Pupils join perforated sheets by hand with a two-part fastener. This is the outer part: it goes through both sheets, and a pin pushed in from the front then locks it. Depths are from the front sheet's face.

- Two sheets, 3.0 mm together, with 3.7 mm holes at 8 mm pitch. Fasteners sit side by side in neighbouring holes.
- The pin's stem is 2.4 mm across. Behind its nose it has a waist of 2.1 mm that comes to rest 4.5 mm deep, and the sleeve must hold it there.
- The sleeve drops in without force, and the locked joint has no sideways play.
- In normal use a joint pulls on it with up to 13 N.
- It comes out again for reuse once the pin is out.
- Each robot has 32 of them, so 320,000 a year.

"Drops in" and "no play" conflict unless the part changes size, so the sleeve has four legs that the pin spreads. They are moulded straight, 3.6 mm across. Each is 0.65 mm thick, since 2.4 + 2 x 0.65 = 3.7 mm fills the hole.

The legs bend from 0.15 mm inside the rear sheet's back face. Set by the pin, they lean out 17 degrees, press on the edge of the hole and wedge the sheets against the collar. Their ends then stand 5.3 mm across. PA6 is tough enough to take this bend, but not to spring back from all of it. Turned 17 degrees (0.3 rad) over about 1 mm, a leg stretches by 0.65 x 0.3 / (2 x 1) = 10% at its skin, and PA6 bears only about 4% again and again. So a used sleeve keeps part of its spread. With the pin out its legs fold inward and it can be pulled from the hole, but only a new sleeve drops in without force: a used one misses that need, and pupils must pinch its legs together first. To meet it, the legs' outer faces must be moulded tapering inward from the rear sheet's back face to the ends, by the angle that stays, and the insides of the tips brought in as far. If half the lean stays, 8.5 degrees, that is 2.55 x tan 8.5 = 0.38 mm at each leg's end. Set by the pin, the ends then stand 5.3 - 2 x 0.38 = 4.5 mm across, still too wide for the 3.7 mm hole. How much spread stays, and how often the legs bear this, has to be tried on moulded sleeves.

At 13 N the legs' 4.4 mm² carry 3 MPa. Inside, a throat moulded at 1.1 mm is forced open by the pin and closes into its waist.

The collar is 7.9 mm across and 0.8 mm thick, which leaves 0.1 mm between neighbours. Slits 0.7 mm wide part the legs.

CAD program (OpenSCAD, mm):

```openscad
// Short sleeve.

$fn = 96;

HOLE = 3.7;
SHEET = 1.5;
SHANK_D = 3.6;
STEM_D = 2.4;
SLIT_W = 0.7;
COLLAR_T = 0.8;
LEG_ROOT = 0.2;
LEG_T = (HOLE - STEM_D) / 2;  // stem and legs together fill the hole
LEG_TIP_T = 0.6;
KNEE = 0.15;                  // the legs bend outward from just inside the last sheet, and so press on the edge of its hole
TAIL_L = 3.1;
FLARE = 17;
THROAT_D = 1.1;               // narrowest bore of the sleeve as moulded
THROAT_AT = 1.35;             // its distance from the knee
SHORT_RIVET = [2 * SHEET, 7.9];  // grip, head diameter

// Radius and z of a point of a leg that lies so deep under its outer face and so far past the knee.
function on_tail(grip, depth, below, flare) = [
    (flare > 0 ? HOLE : SHANK_D) / 2 + below * sin(flare) - depth * cos(flare),
    KNEE - grip - below * cos(flare) - depth * sin(flare)
];

function throat(grip, flare) = on_tail(grip, (SHANK_D - THROAT_D) / 2, THROAT_AT, flare);

// From the throat up to the collar's top.
function sleeve_bore(grip, flare) =
    let (knee = on_tail(grip, 0, 0, flare))
    [
        throat(grip, flare),
        [knee.x - LEG_T, knee.y],
        [knee.x - LEG_T, -LEG_ROOT - 0.3],
        [STEM_D / 2 + 0.03, -LEG_ROOT + 0.1],
        [STEM_D / 2 + 0.05, COLLAR_T]
    ];

// As its pin sets it; with flare = 0, as it is moulded.
module rivet_sleeve(grip, head, flare = FLARE) {
    knee = on_tail(grip, 0, 0, flare);
    tip = [
        for (p = [[0, TAIL_L - 0.4], [0.15, TAIL_L], [LEG_TIP_T, TAIL_L]])
            on_tail(grip, p[0], p[1], flare)
    ];
    gape = SLIT_W / 2 + (TAIL_L + 1) * tan(flare) / sqrt(2);
    slit = [
        [SLIT_W / 2, -LEG_ROOT],
        [SLIT_W / 2, knee.y],
        [gape, knee.y - TAIL_L - 1]
    ];

    difference() {
        rotate_extrude()
            polygon(concat(
                [[head / 2, COLLAR_T - 0.05], [head / 2, 0.04], [knee.x, 0], knee],
                tip,
                sleeve_bore(grip, flare)
            ));
        for (a = [0, 90])
            rotate([90, 0, a])
                linear_extrude(head, center = true)
                    polygon(concat(slit, [for (i = [2:-1:0]) [-slit[i].x, slit[i].y]]));
    }
}

rivet_sleeve(SHORT_RIVET[0], SHORT_RIVET[1]);
```
